In the tail of a plasma etcher's welded steel frame, one cross member carries the post under the vacuum pump. Please design that member.

Take the inner face of the left sill as x = 0. The right sill's inner face is at x = 400. Both sills are 80 mm high, and the member's top must be flush with theirs. The post is a 40 mm square tube that stands on top, centred at x = 230.

The post brings down 500 N at most: pump, cradle and part of a shelf. The pump also hangs on its flange, so the beam should sag less than 0.2 mm. Crash loads go another way. The frame stands in a clean room and gets one common coating after joining. We need 30 a year.

The load is small, so stiffness and easy joining decide. I use S235 square tube, 40 x 40 x 1.5 mm, sawn to 400 mm and welded between the sills. It is as wide as the post, so the post's side walls stand on the beam's side walls and not on a thin top face.

The worst moment is 500 x 230 x 170 / 400 = 49 N m. With a section modulus of about 2860 mm³ that gives 17 MPa, far below the steel's 235 MPa. The sag under the post is about 0.05 mm. A flat bar would be simpler, but much heavier for the same stiffness.

Both ends are closed by welding. A 4 mm hole in the middle of the underside lets the hot air out meanwhile. Sawing and one drilled hole need no tooling, which suits 30 a year.

The model, in build123d:

```python
"""Pump beam.

The origin is the middle of the tube: x = 200 from the left sill's inner face, and 20 below the sills' top.
"""

from build123d import *

X_RIGHT = 210
TUBE = 40
TUBE_R = 2
TUBE_WALL, VENT_D = 1.5, 4
XR = X_RIGHT - TUBE / 2
BOX_X = (-440, -240)
PROFILE = 20
CUT = Mode.SUBTRACT


def level(z):
    return Pos(0, 0, z)


def disc(d, z0, z1, at=((0, 0),), mode=Mode.ADD):
    """Cylinders from z0 to z1 at each point or place."""
    with Locations(*[(p if isinstance(p, Location) else Pos(*p)) * level((z0 + z1) / 2) for p in at]):
        Cylinder(d / 2, abs(z1 - z0), mode=mode)


def bore(d, z0, z1, at=((0, 0),)):
    disc(d, z0, z1, at, CUT)


def rounded(w, h, r, at=(0, 0)):
    with BuildSketch() as s:
        with Locations(at):
            SlotOverall(w, h) if 2 * r == h else RectangleRounded(w, h, r)
    return s.sketch


def prism(sketch, start, end, on=Plane.XY, mode=Mode.ADD):
    extrude(on.offset(start) * sketch, end - start, dir=on.z_dir, mode=mode)


X_BEARER = BOX_X[1] - PROFILE / 2


def box_tube(on, height, start, end):
    prism(rounded(TUBE, height, TUBE_R) - rounded(TUBE - 2 * TUBE_WALL, height - 2 * TUBE_WALL, TUBE_R - TUBE_WALL), start, end, on)


on = Plane.YZ
height = TUBE
length = XR - X_BEARER - TUBE

with BuildPart() as p:
    box_tube(on, height, -length / 2, length / 2)
    bore(VENT_D, -height, 0)

result = p.part
```
